The operator puts four acetal bushes on the machine for each casting and wants those for the next three castings in reach, in order and easy to count. Please design a holder for them.

Bushes are 20 mm in diameter (up to 20.08) and 14 mm long, and are picked up with finger and thumb, sometimes in gloves. The holder sits on a level shelf 20 mm thick, at 830 mm above the floor. Take the point midway between the shelf's two M8 threads as zero; the threads are 100 mm from it along the shelf. There is room for 55 mm to the shelf's front edge, 67 mm to a cable grommet behind, and 129 mm lengthwise to a sensor box.

It only carries the bushes, but it gets knocked and wiped daily. One is needed.

Three castings at four bushes make twelve places, so I use two rows of six. An empty place shows at a glance, which a loose bin wouldn't do.

It is one block of 6061, milled in a vise, tumbled to take off the edges that hands meet, then anodised. At one piece, a mould or a folded sheet with inserts would be more work.

Each pocket is 21 mm wide and 8 mm deep. The largest bush drops in with 0.9 mm to spare and stands 6 mm proud for the fingers. Pockets are 28 mm apart along the rows and 30 mm across, which leaves at least 7 mm of metal between them.

The block is 66 x 230 x 40 mm and stays inside the room given. An M8 screw at each end sits 25 mm deep, so its head is out of the way and 15 mm of metal lies under it.

The model, in CadQuery:

```python
"""Bush tray. Holds the bushes for the next cycles."""

import cadquery as cq

BOTH = (-1, 1)
CLEARANCE = {4: 4.5, 5: 5.5, 6: 6.6, 8: 9, 10: 11, 12: 13.5}
COUNTERBORE = {4: 8, 5: 10, 6: 11, 8: 15, 10: 18}
BUSH_TRAY_SCREW = 100
BUSH_TRAY_H = 40

part = (
    cq.Workplane("XY")
    .box(66, 2 * BUSH_TRAY_SCREW + 30, BUSH_TRAY_H, centered=(True, True, False))
    .edges("|Z")
    .fillet(4)
    .faces(">Z")
    .workplane(origin=(0, 0, BUSH_TRAY_H))
    .pushPoints([(0, s * BUSH_TRAY_SCREW) for s in BOTH])
    .cboreHole(CLEARANCE[8], COUNTERBORE[8], 25)
    .faces(">Z")
    .workplane(origin=(0, 0, BUSH_TRAY_H))
    .rarray(30, 28, 2, 6)
    .circle(21 / 2)
    .cutBlind(-8)
)

result = part
```
